A belt pulley turns in a milled housing at the end of a linear axis, and the top of its pocket must be closed against dust and fingers. The housing's top face is 120 wide and 115 long; the pocket is 60 wide, centred, and runs from the front edge to 92 behind it. M4 threads, 8 deep, sit at ±40 from the centreline, 12 and 103 behind the front edge. The pulley stays below the top face. It must come off with a hand tool for belt work, and only a hand ever leans on it; 150 a year.

Nothing here needs more than a flat sheet. A 2 mm plate of 5052, laser-cut and anodised, spans the 60 mm opening stiffly enough for a leaning hand.

It is 96 wide, so it overlaps the pocket by 18 mm on each side, enough for the screws to sit on solid metal. Lengthwise it starts flush with the housing's front edge and stops 2 mm short of the rear one, so a slightly long lid never leaves an edge sticking out there. The corners are rounded to 3 mm.

Four 4.5 mm clearance holes take M4 button-head screws. With no bend, countersink or thread, the laser makes the whole form in one step, and tumbling takes off the burr before anodising.

The part in FreeCAD (millimetres):

```python
"""Housing lid. y = 0 is the pulley's axis, 60 behind the housing's front edge, and y runs to the rear; z = 0 is the housing's top face."""

import FreeCAD as App
import Part
from FreeCAD import Vector

BOTH = (-1, 1)
CLEARANCE = {3: 3.4, 4: 4.5, 5: 5.5, 6: 6.6, 8: 9}
SHEET = 2

PLATE_T = 20
BASE_END = 3515
X_DRIVE_Y = 3595
HOUSING_FRONT = BASE_END + PLATE_T - X_DRIVE_Y
HOUSING_BACK = 55
LID_W, LID_INSET, LID_R = 96, 2, 3
LID_SCREWS = [(s * 40, y) for y in (HOUSING_FRONT + 12, HOUSING_BACK - 12) for s in BOTH]

lid = Part.makeBox(LID_W, HOUSING_BACK - LID_INSET - HOUSING_FRONT, SHEET, Vector(-LID_W / 2, HOUSING_FRONT, 0))
corners = [e for e in lid.Edges if e.BoundBox.ZLength > SHEET / 2]
lid = lid.makeFillet(LID_R, corners)
holes = [Part.makeCylinder(CLEARANCE[4] / 2, SHEET, Vector(x, y, 0)) for x, y in LID_SCREWS]

result = lid.cut(holes)
Part.show(result)
```
